In a welding robot's wrist this part lies between a cast fork in front and a neck behind, and holds the front bearing of a drive tube that comes in through the neck. Measure from the roll axis and the fork's rear face, with x to the right and y up as seen from the neck. The neck's face is 24 behind. The neck, and the fork with its side covers on, are 184 wide and 156 high, with corners cut by 23. Four M8 screws at (±54, ±64) and two 6 mm dowels at (0, ±66) pass from neck to fork. The bearing is 25 × 37 × 7 and its front face lies 12 deep. A steel ring, 56 across and 3 thick, clamps it from the front with four M3 on a 46 circle. Behind the bearing the tube is 28 across. A 6 mm gauge pin passes at (25, −59). The wrist bends the joint with up to 80 N m, and hangs at the arm's far end, so every 100 g counts. 25 a year.

The neighbours fix the outline and the 24 mm thickness, so my choices are the material, the bore's steps and where to take weight out. Milled 6061 plate suits 25 pieces, and its outline matches the neck and the covered fork, so the joint looks like one body.

From the front, a bore of 57 goes 12.2 deep for the clamping ring. Then comes the bearing's seat, a light press fit 6.8 deep, and a bore of 33 that clears the tube by 2.5 mm all round and leaves a shoulder for the outer ring. All three are cut from one side, so they share one axis. The shoulder lies 19 deep, which puts the front face of a 7 mm bearing at 12. The seat is 0.2 mm shallower than that bearing because one may be up to 0.12 mm narrower: in a seat of 7 the ring would land on the plate first and leave the bearing that much end play. In a seat of 6.8 even the narrowest stands 0.08 mm proud, so the ring clamps it.

From the back, two pockets of 50 by 96 go 18 deep and leave a floor of 6. They save about 0.45 kg. They start 32 mm from the middle, which keeps 3.5 mm of wall beside the front bore, and they end 11.5 mm short of the M8 holes, where the clamping force runs straight through full thickness. The gauge pin gets a 7 mm hole.

The model, in CadQuery:

```python
"""Wrist plate."""

import math
import cadquery as cq

LIGHT_PRESS = 0.01
LEAD = 0.8  # lead-in of a bored seat
M3, M3_PITCH, M3_CORE = 3, 0.5, 2.5
M8_CLEAR = 9
WRIST_ZERO_PIN = 6

TUBE_BEARING_OD = 37
TUBE_BEARING_WIDTH = 7
TUBE_BEARING_SEAT = TUBE_BEARING_OD - LIGHT_PRESS
WRIST_BELT_PITCH = 3
WRIST_BELT_TEETH = 79
SHAFT_PULLEY = 30
TUBE_MITRE_HUB = 46.5
WRIST_R = 78
WRIST_W = 184
FORK_Y = 66
FORK_REAR = 108
PLATE_REAR = 132
COVER_RIM = 3
CROSS_X = (WRIST_BELT_TEETH - SHAFT_PULLEY) * WRIST_BELT_PITCH / 2  # from the wrist's centre back to the apex of the drive tube's gear
RETAINER_D = 56
RETAINER_PCD = 46
BEARING_PROUD = 0.2  # of its seat, at nominal width; a bearing may be 0.12 narrower, and the ring must still clamp it
ROLL_ZERO_AT = (25, -59)

WRIST_CHAMFER = WRIST_W / 2 - FORK_Y - COVER_RIM
WRIST_SCREWS = [(54, -64), (54, 64), (-54, 64), (-54, -64)]
WRIST_DOWELS = [(0, 66), (0, -66)]
WRIST_DOWEL_D = 6
PLATE_T = PLATE_REAR - FORK_REAR
WRIST_POCKET = (WRIST_W - 20, 96, 16)
PLATE_FLOOR = 6
PLATE_POCKET_X = 32

# The stepped bore: radii, and the levels at which the steps lie
MITRE_R = (RETAINER_D + 1) / 2
SEAT_R = TUBE_BEARING_SEAT / 2
BORE_R = (TUBE_BEARING_OD - 4) / 2
SEAT_Z = CROSS_X + TUBE_MITRE_HUB - FORK_REAR + BEARING_PROUD
BORE_Z = SEAT_Z + TUBE_BEARING_WIDTH - BEARING_PROUD

RETAINER_THREAD_DEPTH = 8
RETAINER_DRILL_DEPTH = RETAINER_THREAD_DEPTH + 3 * M3_PITCH

plate = (
    cq.Workplane("XY")
    .box(WRIST_W, 2 * WRIST_R, PLATE_T, centered=(True, True, False))
    .edges("|Z").chamfer(WRIST_CHAMFER)
    .edges("|Z").fillet(3)
)

pocket_width = WRIST_POCKET[0] / 2 - PLATE_POCKET_X
plate_pockets = (
    cq.Workplane("XY", origin=(0, 0, PLATE_FLOOR))
    .rarray(2 * PLATE_POCKET_X + pocket_width, 1, 2, 1)
    .box(pocket_width, WRIST_POCKET[1], PLATE_T - PLATE_FLOOR, centered=(True, True, False))
    .edges("|Z").fillet(WRIST_POCKET[2])
)
plate = plate.cut(plate_pockets)

# Mitre gear's bore, bearing seat and through bore, each with its lead-in
stepped_bore = (
    cq.Workplane("XZ")
    .polyline([
        (0, 0),
        (MITRE_R + LEAD, 0),
        (MITRE_R, LEAD),
        (MITRE_R, SEAT_Z),
        (SEAT_R + LEAD, SEAT_Z),
        (SEAT_R, SEAT_Z + LEAD),
        (SEAT_R, BORE_Z),
        (BORE_R + LEAD, BORE_Z),
        (BORE_R, BORE_Z + LEAD),
        (BORE_R, PLATE_T),
        (0, PLATE_T),
    ])
    .close()
    .revolve(360, (0, 0), (0, 1))
)
plate = plate.cut(stepped_bore)

# Tapped holes for the bearing's retainer
retainer_thread = (
    cq.Workplane("XZ", origin=(0, 0, SEAT_Z))
    .polyline([
        (0, 0),
        (M3 / 2, 0),
        (M3 / 2, RETAINER_THREAD_DEPTH),
        (M3_CORE / 2, RETAINER_THREAD_DEPTH),
        (M3_CORE / 2, RETAINER_DRILL_DEPTH),
        (0, RETAINER_DRILL_DEPTH + M3_CORE / 2 * math.tan(math.radians(31))),
    ])
    .close()
    .revolve(360, (0, 0), (0, 1))
)
for angle in (45, 135, 225, 315):
    a = math.radians(angle)
    plate = plate.cut(
        retainer_thread.translate((RETAINER_PCD / 2 * math.cos(a), RETAINER_PCD / 2 * math.sin(a), 0))
    )

# Screws, dowels and the zero pin
through_holes = (
    cq.Workplane("XY")
    .pushPoints(WRIST_SCREWS).circle(M8_CLEAR / 2)
    .pushPoints(WRIST_DOWELS).circle(WRIST_DOWEL_D / 2)
    .pushPoints([ROLL_ZERO_AT]).circle((WRIST_ZERO_PIN + 1) / 2)
    .extrude(PLATE_T)
)
plate = plate.cut(through_holes)

result = plate
```
